The housing is the body of a servo motor: it holds the stator core, a ground ring 132.24 ±0.02 mm across and 152.4 mm long whose front face stands 45 mm behind the motor's mounting face, and it carries the core's heat and up to 67.8 Nm of reaction torque. From the same datum a front bell seats at 14 mm with a spigot 131.96 mm across and 10 mm long, and a rear bell at 223 mm with one 7 mm long; at each end M5 screws enter up to 11 mm at (±64.5, ±41.5) and (±41.5, ±64.5) from the axis, with a 3 mm pin at (24, −66.5), and ahead of the core the winding's insulation reaches radius 64.1 mm. It must fit within 160 mm square, survive −30 °C and still hold the core at 147 °C; 3,000 are needed a year.

The section can be the same over all 209 mm, so I extrude it, with the screw lobes in the profile. The core is held by shrinkage alone: the bore is 132 mm, honed to JS6, which gives 0.24 mm of interference and a direct path for heat.

The thinnest wall is 4 mm and sees about 0.24/132 × 70,000 = 127 MPa, and with the tightest pair about 180 MPa at −30 °C, so the alloy is 6061-T6. At 147 °C the loosest pair keeps 0.01 mm. That is 0.32 MPa of pressure, or about 130 Nm at friction 0.1, against 67.8 Nm.

A land of radius 65 mm leaves a 1 mm shoulder at 45 mm that stops the core, and it clears the insulation by 0.9 mm. Eight M5 threads, 17 mm deep, enter each end. Their drilled holes stop about 4 mm or more short of the core, so they don't weaken the stretched wall. Lead-ins at both mouths guide the spigots.

The model, in build123d:

```python
"""Housing."""

import math
from build123d import *

HALF = 71
FLANGE_T = 14
FRONT_WALL_Z = 24
TIE_A, TIE_B = 64.5, 41.5
SIDE_TIES = [(i * TIE_A, j * TIE_B) for i, j in ((1, 1), (-1, 1), (-1, -1), (1, -1))]
TOP_TIES = [(y, x) for x, y in SIDE_TIES]
TIE_THREAD = 17
TIE_DRILL = 20
DOWEL_AT = (24, -66.5)
DOWEL_D = 3
DOWEL_IN = 6
DOWEL_FIT = 2.98
DOWEL_DRILL = 7.5
LEAD_IN = 0.7
TUBE_R, STEP, PAD_HALF, LOBE_FROM = 70, 48, 17.5, 35.5
BORE_R, LAND_R, LAND_Z = 66, 65, FRONT_WALL_Z + 2
HOUSING_END = 223
STACK_Z = 45
CUT = Mode.SUBTRACT


def level(z):
    return Plane.XY.offset(z)


def outline(corners, plane=Plane.XY):
    """A sketch through corners (u, v) or (u, v, radius)."""
    with BuildSketch(plane) as sketch:
        with BuildLine():
            Polyline([c[:2] for c in corners], close=True)
        make_face()
        for u, v, radius in (c for c in corners if len(c) == 3):
            fillet(sketch.vertices().sort_by_distance((u, v, 0))[0], radius)
    return sketch.sketch


def profile(corners):
    """A half section through corners (r, z), to be revolved about Z."""
    return outline(corners, Plane.XZ)


def all_round(quarter):
    """The corners of a quarter, mirrored into all four."""
    half = quarter + [(-c[0], *c[1:]) for c in reversed(quarter)]
    return half + [(c[0], -c[1], *c[2:]) for c in reversed(half)]


def blind_hole(d, depth, core=None, drilled=None):
    """A hole down from the origin: d to depth, then the core drill and its point."""
    core, drilled = core or d, drilled or depth
    step = [(core / 2, -depth), (core / 2, -drilled)] if drilled > depth else []
    with BuildPart() as hole:
        revolve(profile([(0, 0), (d / 2, 0), (d / 2, -depth), *step, (0, -drilled - 0.3 * core)]))
    return hole.part


def body_section(z, less=0, wider=0):
    """The stepped outline of the body: a tube with flat top and bottom, side pads and eight screw lobes.
    less would shrink it and wider open its side grooves; the housing uses neither."""
    half, step = HALF - less, STEP - less
    with BuildSketch(level(z)) as sketch:
        add(outline(all_round([(half, PAD_HALF - wider, 1), (60, PAD_HALF + 2 - wider), (60, LOBE_FROM - 5 + wider), (half, LOBE_FROM + wider, 2),
                               (half, step, 3), (step, step, 6), (step, half, 3)])))
        Circle(TUBE_R - wider)
        fillet([v for v in sketch.vertices() if math.isclose(math.hypot(v.X, v.Y), TUBE_R - wider)], 1)
    return sketch.sketch


with BuildPart() as housing:
    extrude(body_section(FLANGE_T), HOUSING_END - FLANGE_T)
    revolve(profile([(0, FLANGE_T), (BORE_R + LEAD_IN, FLANGE_T), (BORE_R, FLANGE_T + 2 * LEAD_IN), (BORE_R, LAND_Z), (LAND_R, LAND_Z),
                     (LAND_R, STACK_Z), (BORE_R, STACK_Z), (BORE_R, HOUSING_END - 2 * LEAD_IN), (BORE_R + LEAD_IN, HOUSING_END), (0, HOUSING_END)]), mode=CUT)
    for end in (Pos(Z=FLANGE_T) * Rot(Y=180), Pos(Z=HOUSING_END)):
        with Locations([Pos(at) * end for at in SIDE_TIES + TOP_TIES]):
            add(blind_hole(5, TIE_THREAD, 4.2, TIE_DRILL), mode=CUT)
        with Locations(Pos(DOWEL_AT) * end):
            add(blind_hole(DOWEL_FIT, DOWEL_IN, DOWEL_D - 0.2, DOWEL_DRILL), mode=CUT)

result = housing.part
```
